Background: a tracked undercarriage carries each travel drive behind its side beam. This piece closes the beam and passes the drive's forces into it. Measure y inboard from the track's middle plane and z from the ground.

- In front: the beam, an inverted channel with 8 mm walls, y −75 to 75, z 93 to 280, top corners rounded to 18.
- Behind: the drive's upright mounting plate, y 60 to 75, z 105 to 268.
- Also behind: a guard's two legs, 10 thick, y 60 to 135, one just above and one just below that plate.
- All of these are welded to it.
- Load at stall: 31 kN fore and aft along y 0, and 5 kN·m of drive torque.
- The track's inner edge is at y 140.
- One is needed on each side of the machine: 100 a year.

The drive pulls along the track's middle but hangs 67.5 mm inboard of it, so the joint takes a couple of 31 kN × 67.5 mm = 2.1 kN·m besides the torque. A thick flat plate spreads this over the channel's whole outline: 25 mm S355, plasma cut, with no bends or machining.

The outline follows the beam on the outboard side, with its 18 mm corner. Inboard, two ears reach to y 138, in front of the guard's legs and still inside the track's edge. Between them the plate is cut back to y 85, which leaves 10 mm beside the mounting plate for its weld. The inner corners of this recess are rounded to 25, so no sharp notch sits next to the loaded welds. Both faces are plain, so the same plate, turned over, fits the other side.

The part in build123d (millimetres):

```python
"""End plate. Closes the beam; x is inboard, y is up. Its two ears take the guard."""

from build123d import *

BEAM_W, BEAM_T, BEAM_R = 150, 8, 10  # of S355MC, the cold-forming grade, which bears a bend radius of one thickness
BEAM_LOW = 93
BEAM_TOP = 280
END_T, EAR_OUT, EAR_H = 25, 138, 33
GUARD_T = 10

neck = BEAM_W / 2 + GUARD_T
with BuildPart() as plate:
    with BuildSketch() as sketch:
        with BuildLine():
            Polyline((-BEAM_W / 2, BEAM_LOW), (EAR_OUT, BEAM_LOW), (EAR_OUT, BEAM_LOW + EAR_H), (neck, BEAM_LOW + EAR_H + END_T), (neck, BEAM_TOP - EAR_H - END_T),
                     (EAR_OUT, BEAM_TOP - EAR_H), (EAR_OUT, BEAM_TOP), (-BEAM_W / 2, BEAM_TOP), close=True)
        make_face()
        fillet(sketch.vertices().group_by(Axis.X)[0].sort_by(Axis.Y)[-1], BEAM_R + BEAM_T)
        fillet(sketch.vertices().group_by(Axis.X)[-2], END_T)
    extrude(amount=END_T)

result = plate.part
```
